- This is the front of the shallow steel tub that forms the foot of an oil-filled transformer tank.
- Datum: top of the tank floor, to which its lower edge is welded. The tub is 1230 long outside and 176.65 high.
- End plates, 6.35 thick, close the tub between its front and rear.
- Inside, a stiff steel bar is welded along it from 104 to 142 above the datum.
- Above the tub stands a thin finned wall. Its rim laps the outer face over the top 18 mm and is welded there.
- The wall pushes outward on that top edge with 18 N per mm of length. Oil pressure near the floor reaches 0.45 bar.
- Small header caps are welded to the outer face at both upper corners.
- Outdoor use, painted after welding; hot oil inside. 200 a year.

Oil pressure alone asks little: between floor and bar the plate spans 104 and bends at only a few MPa. The finned wall decides. It pushes at the top edge, 35 above the bar, so the plate is a short cantilever. At 6.35 thick it bears 6 x 18 x 35 / 6.35² = 94 MPa. At 3 thick it would bear 420 MPa, well past the 235 at which S235 yields.

The plate runs the full 1230 and the tub's ends butt against its inside, so its own ends are the tank's visible corners. Those I break by 0.5, because paint draws thin on a sharp edge. The long edges lie in weld seams and stay square.

It is a plain rectangle, 1230 x 176.65, laser-cut from S235 plate with no holes or folds.

CAD program (OpenSCAD, mm):

```openscad
// Tub front, lying on its inside face. In the tank y points up;
// the lower edge, on the tank floor, is at y = -TUB_H / 2.

$fn = 96;

EDGE = 0.5;
TANK_L = 1230;
SKID_H = 57;
FLOOR_T = 6.35;
FLOOR_Z = SKID_H + FLOOR_T;
TUB_T = 6.35;
FIN_Z = 240;
TUB_H = FIN_Z - FLOOR_Z;


// A flat piece on z = 0, with the edges of its two ends chamfered.
module plate(length, width, thickness, edge) {
    x = length / 2;
    rotate([90, 0, 0])
        linear_extrude(height = width, center = true)
            polygon([
                [-x + edge, 0],
                [x - edge, 0],
                [x, edge],
                [x, thickness - edge],
                [x - edge, thickness],
                [-x + edge, thickness],
                [-x, thickness - edge],
                [-x, edge]
            ]);
}


plate(TANK_L, TUB_H, TUB_T, EDGE);
```
